Fitters need somewhere to strap ducts and pipes along one side of our floor-standing filter cabinet. Please design a rail for this between the two legs on that side.

It shares one existing M10 bolt in each leg. The bolts are level with each other, 294 mm either side of the cabinet's centre, and the legs' outer corners are at ±356 mm. The bolts' flanged heads are 22.3 mm across and 9.2 high. Up to 4 mm of extra thickness fits under them. The cabinet's underside is 50 mm above the bolt line.

Straps must be able to pass right round the rail. Allow 200 N hanging at midspan. It may stand out 30 mm from the legs and run 30 mm past the rear corner. Coolant drips on it. One per cabinet, 400 a year.

With 588 mm between bolts, a flat strip would bend under a sideways pull, so I fold a channel with its open side outward. The web lies against the legs. The bolt heads sit inside, below the edges of the 20 mm flanges, where they cannot catch a strap.

The channel is 40 mm high. That leaves 30 mm below the cabinet for a strap to pass over the top, and between the legs the back is free as well.

It is 2.5 mm S235, laser-cut, folded twice and powder-coated, with two 11 mm holes. A load of 200 N at midspan gives 200 x 588 / 4 = 29,400 N mm. On a section modulus of about 2,050 mm³, with the bends' radii taken off, that is 14 MPa.

The length is 732 mm: flush with the front corner and 20 mm past the rear one.

The part in build123d (millimetres):

```python
"""Side channel. x runs toward the cabinet's front from the channel's middle, which lies 10 mm behind the cabinet's centre;
y runs outward from the legs' faces, and z up from the bolt line."""

from build123d import *

WALL = 2.5
PLATE = 5
LEG_BOLT_AT = 294
CHANNEL_X, CHANNEL_L, CHANNEL_W, CHANNEL_H = -10, 732, 40, 20
CLEAR = {3: 3.4, 4: 4.5, 5: 5.5, 6: 6.6, 8: 9, 10: 11}
SIDES = (-1, 1)


def facing(at, way, across=None):
    """A place at a point, with its z along way."""
    return Plane(origin=at, x_dir=across, z_dir=way).location


def beside(points, distance):
    """The line that runs parallel to these points, on their left."""
    points = [Vector(point) for point in points]
    lefts = [(b - a).normalized().rotate(Axis.Z, 90) for a, b in zip(points, points[1:])]
    return [point + (a + b) * (distance / (1 + a.dot(b))) for point, a, b in zip(points, [lefts[0], *lefts], [*lefts, lefts[-1]])]


def folded(points, thickness, radii=None):
    """The section of a bent sheet: one face runs through the points, and the metal lies on its left."""
    near, far = [Vector(point) for point in points], beside(points, thickness)
    with BuildSketch() as section:
        Polygon(*near, *far[::-1], align=None)
        for k, radius in enumerate(radii or [thickness] * (len(points) - 2), 1):
            turns_left = (near[k] - near[k - 1]).cross(near[k + 1] - near[k]).Z > 0
            inner, outer = (far[k], near[k]) if turns_left else (near[k], far[k])
            fillet(section.vertices().sort_by_distance(inner)[0], radius)
            fillet(section.vertices().sort_by_distance(outer)[0], radius + thickness)
    return section.sketch


def pierce(places, diameter, depth=PLATE + 1):
    with Locations(*places):
        Cylinder(diameter / 2, 2 * depth, mode=Mode.SUBTRACT)


with BuildPart() as channel:
    section = folded([(CHANNEL_H, CHANNEL_W / 2), (0, CHANNEL_W / 2), (0, -CHANNEL_W / 2), (CHANNEL_H, -CHANNEL_W / 2)], WALL)
    extrude(Plane.YZ * section, amount=CHANNEL_L / 2, both=True)
    pierce([facing((side * LEG_BOLT_AT - CHANNEL_X, 0, 0), (0, 1, 0)) for side in SIDES], CLEAR[10])

result = channel.part
```
